- Moves with a testing machine's arm and pushes stop collars on an upright limit rod.
- Datum: the rod's axis; x right, y rearward, mm.
- Rod: 8 mm, can tilt slightly; must pass freely.
- Collars: 20 mm outside, above and below; contact on their flat ends.
- Arm: left side face at x 32.5, with M4 threads at y -75 and -89, at one height.
- Column: side face at x 16, from y -32 rearward; ahead of that it slopes away to x 21 at the column's front, y -51; keep at least 3 mm clear throughout the travel.
- Load: about 30 N up or down at the rod.
- Speed up to 500 mm/min; indoor laboratory.
- 300 a year.

The part has to reach from the arm, round the column's front edge, back to the rod. I mill it from 10 mm aluminium flat bar as one cranked piece and paint it.

Its neck is 8.5 mm wide and runs at x 3.5 to 12, leaving 4 mm to the column. At 30 N, 69 mm from the foot, the neck sees about 15 MPa. The foot is 29 mm thick across to the arm, and two long M4 screws pass through it, 14 mm apart, so it can't swing.

The eye has an 11 mm hole, 1.5 mm clear all round the rod, so a tilted rod doesn't rub. The 20 mm collars still overlap the hole by 4.5 mm all round when centred.

CAD program (CadQuery, mm):

```python
"""Striker. Reaches from the arm's left side round the column's lip to the limit rod; the origin lies on the rod."""

import cadquery as cq

AXIS_X = -120
ARM_HALF = 47.5
LIMIT_X = -200
LIMIT_Y = 58
LIMIT_D = 8
STRIKER_T = 10
STRIKER_FOOT = 29
STRIKER_SCREWS = (-31, -17)
STRIKER_ROOT, STRIKER_LIP, STRIKER_FRONT = AXIS_X - ARM_HALF - LIMIT_X, STRIKER_SCREWS[1] + 6 - LIMIT_Y, STRIKER_SCREWS[0] - 6 - LIMIT_Y
STRIKER_EYE, STRIKER_SIDE, STRIKER_KNEE, STRIKER_ROUND = 10, 12, -25, 6.5
STRIKER_HOLE = LIMIT_D + 3
CLEAR = {3: 3.4, 3.5: 3.9, 4: 4.5, 5: 5.5, 6: 6.6, 8: 9, 10: 11, 12: 13}  # ISO 273

STRIKER_HOLES = [(y - LIMIT_Y, 0) for y in STRIKER_SCREWS]

root, heel, eye = STRIKER_ROOT, STRIKER_ROOT - STRIKER_FOOT, STRIKER_EYE
striker = (
    cq.Workplane("XY")
    .polyline([(root, STRIKER_FRONT), (root, STRIKER_LIP), (STRIKER_SIDE, STRIKER_LIP), (STRIKER_SIDE, eye), (-eye, eye), (-eye, -eye), (heel, STRIKER_KNEE), (heel, STRIKER_FRONT)])
    .close()
    .extrude(STRIKER_T)
    .edges("|Z and (not >X) and (not <Y)")
    .fillet(STRIKER_ROUND)
    .faces(">Z")
    .workplane(origin=(0, 0, 0))
    .hole(STRIKER_HOLE)
)
screws = (
    cq.Workplane("YZ", origin=(root, 0, STRIKER_T / 2))
    .pushPoints(STRIKER_HOLES)
    .circle(CLEAR[4] / 2)
    .extrude(-STRIKER_FOOT)
)

result = striker.cut(screws)
```
